- Stiff corner between a gantry's post and its long beam, on their common outer face. Datum: the post's outer edge and the top of the gantry.
- The post is 152.4 mm wide, and its corners are rounded to 12 mm. The gusset is welded to it.
- The beam starts at 152.4 mm and is 254 mm deep from the top. It must come off for transport; the space behind its wall is free.
- A rack ledge and an end block occupy the outer face down to 76.6 mm below the top.
- Screw heads of a post joint start 766 mm below the top.
- Crash load: 10.7 kNm in the plane of the plate, about 395 mm from the edge.
- The same part fits left and right, front and rear; 100 a year.

One side is permanent and the other has to come apart, so this is a flat plate with weld edges on the post and screw holes on the beam. Laser cutting gives outline and holes in one go, and a flat part can be turned over for the opposite hand.

Eight M10 screws stand in two rows 90 mm apart, from 230 to 560 mm along the beam. That spread matters: if the plate takes the whole 10.7 kNm, the outermost screw sees about 13 kN, or 230 MPa in the thread section. A shorter group would load it more. The screws pass through 11 mm holes in the gusset and in the beam's wall into a tapped plate, 12.7 mm thick, that is welded in behind the wall.

The plate is 9.5 mm thick mild steel. Its top edge lies at 80 mm, 3.4 mm under the ledge. On the post it runs down to 700 mm for a long weld, and a sloping edge joins that to the beam's lower edge. It starts 20 mm in from the post's edge, to leave a land for the fillet: the post's face is flat only from 12 mm, so 8 mm of flat remains. Starting at 8 mm, the plate's edge would hang 4 mm over the rounded corner, with a gap of 0.7 mm under it.

CAD program (CadQuery, mm):

```python
"""Corner gusset."""

import cadquery as cq


def grid(us, vs):
    return [(u, v) for u in us for v in vs]


def row(first, pitch, count):
    return [first + k * pitch for k in range(count)]


T10 = 9.53
INCH = 25.4
CLEAR = {3: 3.4, 4: 4.5, 5: 5.5, 6: 6.6, 8: 9, 10: 11, 12: 13.5, 16: 17.5}  # ISO 273 medium
POST = 6 * INCH
BEAM_H = 10 * INCH
GUSSET_L, GUSSET_LOW, GUSSET_TOP = 620, -700, -80  # heights from the top of the portal
GUSSET_BOLTS = grid(row(230, 110, 4), (-210, -120))

# The post's face is flat from 12; the rest is the fillet's land
gusset = (
    cq.Workplane("XZ")
    .polyline([(20, GUSSET_LOW), (POST - 4, GUSSET_LOW), (GUSSET_L, -BEAM_H), (GUSSET_L, GUSSET_TOP), (20, GUSSET_TOP)])
    .close()
    .extrude(T10 / 2, both=True)
    .edges("|Y")
    .fillet(5)
    .faces("<Y")
    .workplane(origin=(0, 0, 0))
    .pushPoints(GUSSET_BOLTS)
    .hole(CLEAR[10])
)

result = gusset
```
